A portable floor machine is lifted by a folding handle that turns on two 4 mm pins. Each pin needs a bracket that ties it to the machine's frame; that makes 6,000 a year.

Take the point on the frame's top face below the pin as datum, with x along the pin, outward, and z up. The pin's axis is at z = 21. The handle has a slot for the bracket from x = -0.4 to 2.9. A flat in that slot passes round the pin at 4 mm from its axis as the handle turns. With the handle raised, this flat must come to rest against the bracket's edge, from pin height to 3.8 mm below it.

The frame, with a steel beam under it, has two 4.5 mm holes at x = 12, y = ±6. An opening in the cover leaves x = -4.4 to 22.4 and y = -7 to 12.6 free (y to the rear); ahead of it, the room ends at z = 23.

Worst load: 175 N straight up at the pin. Use is indoors, with damp cloths.

An angle of 2.5 mm galvanised sheet does this job: an upright ear for the pin and a foot on the frame. It is laser-cut and bent, and the holes are drilled afterwards, so the bend can't shift the pin's height.

The foot is 24 mm wide and 22 mm long, and takes two pressed M4 studs at x = 12. The pull acts at the ear's middle, 10.75 mm from the studs. There, 175 × 10.75 = 1,880 N mm on a section of (24 − 8) x 2.5 mm gives 113 MPa, which this sheet bears.

The ear narrows to 8 mm above z = 13, so each edge is 4 mm from the pin's axis and the raised handle stops on it. The ear's top is at z = 24.3, and each corner is cut off straight from the edge at z = 21 to 1.5 mm from the middle, to let the handle's flat swing past. A top at z = 25 with corners rounded by 3.9 mm would reach 4.04 mm from the pin's axis, and a bend that sets the ear 0.2 mm high against the drilled hole would add to that, where the pin has only 0.05 mm of play, so the handle could jam. The cut corners clear the flat by 0.37 mm at the top, and still by 0.19 mm after such a bend; the edge then reaches 4.005 mm from the axis, which the play takes up. This leaves 1.1 mm of metal round the hole, or 1.0 mm if the bend sets the ear 0.2 mm low, which carries 35 MPa. Beside the 4.1 mm pin hole, 3.9 x 2.5 mm remains, and carries 18 MPa.

The shape is symmetrical about the pin, so one bracket serves both sides.

The part in OpenSCAD (millimetres):

```openscad
// Handle bracket.

$fn = 96;
eps = 0.01;

Z_PLATE = 150;
Z_HANDLE = 171;
BRACKET_T = 2.5;
BRACKET_R = 2.5;
BRACKET_W = 24;
R_EAR = 4;
BRACKET_HOLES = [[12, -6], [12, 6]];
BRACKET_FOOT = 22;

EAR_H = Z_HANDLE - Z_PLATE;
EAR_HOLE = 4.1;
Y_TOP = 1.5;
Z_TOP = EAR_H + 3.3;  // the corners are cut off from pin height to here, so that the handle's flat swings past
Z_SHOULDER = 13;
R_SHOULDER = 1;

// The section of an L-shaped strip with its outer corner at the origin; r is the inner bend radius.
module bent(height, foot, t, r) {
    ro = r + t;
    translate([0, ro]) square([t, height - ro]);
    translate([ro, 0]) square([foot - ro, t]);
    translate([ro, ro]) intersection() {
        difference() {
            circle(ro);
            circle(r);
        }
        translate([-ro, -ro]) square(ro);
    }
}

// The bracket's outline seen along x; it runs past the underside of the foot.
module ear() {
    // rounds the inner corners beside the ear
    offset(r = -R_SHOULDER) offset(delta = R_SHOULDER) {
        hull() {
            translate([-BRACKET_W / 2, -1]) square([BRACKET_W, 2]);
            for (side = [-1, 1])
                translate([side * (BRACKET_W / 2 - R_SHOULDER), Z_SHOULDER - R_SHOULDER])
                    circle(R_SHOULDER);
        }
        polygon([
            [-R_EAR, 0], [R_EAR, 0], [R_EAR, EAR_H],
            [Y_TOP, Z_TOP], [-Y_TOP, Z_TOP], [-R_EAR, EAR_H]
        ]);
    }
}

difference() {
    intersection() {
        rotate([90, 0, 0])
            linear_extrude(BRACKET_W + 2, center = true)
                bent(EAR_H + R_EAR + 1, BRACKET_FOOT, BRACKET_T, BRACKET_R);
        translate([-1, 0, 0])
            rotate([90, 0, 90])
                linear_extrude(BRACKET_FOOT + 2)
                    ear();
    }

    translate([-eps, 0, EAR_H])
        rotate([0, 90, 0])
            cylinder(d = EAR_HOLE, h = BRACKET_T + 2 * eps);

    for (p = BRACKET_HOLES)
        translate([p[0], p[1], -eps])
            cylinder(d = 4, h = BRACKET_T + 2 * eps);
}
```
